Between a lead screw's shoulder and its bearing goes a small spacer; please design it. Measure from the bearing's inner ring toward the nut.

The inner ring has an 8 mm bore and a 12 mm outside diameter. The bearing's fixed shield begins at 12.2 mm. The screw has an 8 mm journal, and its shoulder, 9.525 mm across, must stand 1 mm from the ring. The ends of the thread's last grooves lie 1.8 to 3.5 mm from the ring and should be covered.

A lock nut clamps the stack with about 1.9 kN. At the end of its stroke the travelling bronze nut stops 5.5 mm from the ring, and 2 mm of that should stay free. If it overruns, its flat face, countersunk to 10.2 mm, hits this part with up to 540 N and must not wedge. Greased, clean air, 975 rpm. 300 a year.

The part is a cup: a 1 mm web that takes the clamping, and a skirt that reaches forward over the thread's run-out. It is bored and parted from bright 303 bar, a match for a stainless screw in clean air. The parted face is then ground parallel to the cup's floor, because any error there would tilt the bearing's ring.

The web's bore is 8.05 mm with a 0.2 mm chamfer, so the screw's shoulder bears on about 15 mm². At 1.9 kN that is 125 MPa, which 303 carries.

The skirt's bore is 9.8 mm, which clears the 9.525 mm thread. The outside is 12 mm: the full inner ring, but not the shield. It is also wider than the nut's countersink, so in an overrun the two meet on a flat ring of 31 mm², at 17 MPa. A length of 3.5 mm covers the run-out and keeps the 2 mm free.

CAD program (build123d, mm):

```python
"""Collar."""

from build123d import *

COLLAR_D, COLLAR_L = 12, 3.5  # wider than the nut's countersink: in an overrun the two meet flat
COLLAR_BORE, COLLAR_WEB, COLLAR_SKIRT_BORE, COLLAR_CHAMFER = 8.05, 1, 9.8, 0.2  # its skirt covers the thread's run-out


def outline(points, plane=Plane.XY):
    with BuildSketch(plane) as sketch:
        with BuildLine():
            Polyline(*points, close=True)
        make_face()
    return sketch.sketch


def half_section(points):
    """The section (radius, z) of a round piece."""
    return outline(points, Plane.XZ)


def collar_skirt():
    skirt, bore = COLLAR_SKIRT_BORE / 2, COLLAR_BORE / 2
    return [(skirt + COLLAR_CHAMFER, COLLAR_L), (skirt, COLLAR_L - COLLAR_CHAMFER), (skirt, COLLAR_WEB),
            (bore + COLLAR_CHAMFER, COLLAR_WEB), (bore, COLLAR_WEB - COLLAR_CHAMFER)]


with BuildPart() as collar:
    revolve(half_section([(COLLAR_BORE / 2, 0), (COLLAR_D / 2, 0), (COLLAR_D / 2, COLLAR_L), *collar_skirt()]), Axis.Z)

result = collar.part
```
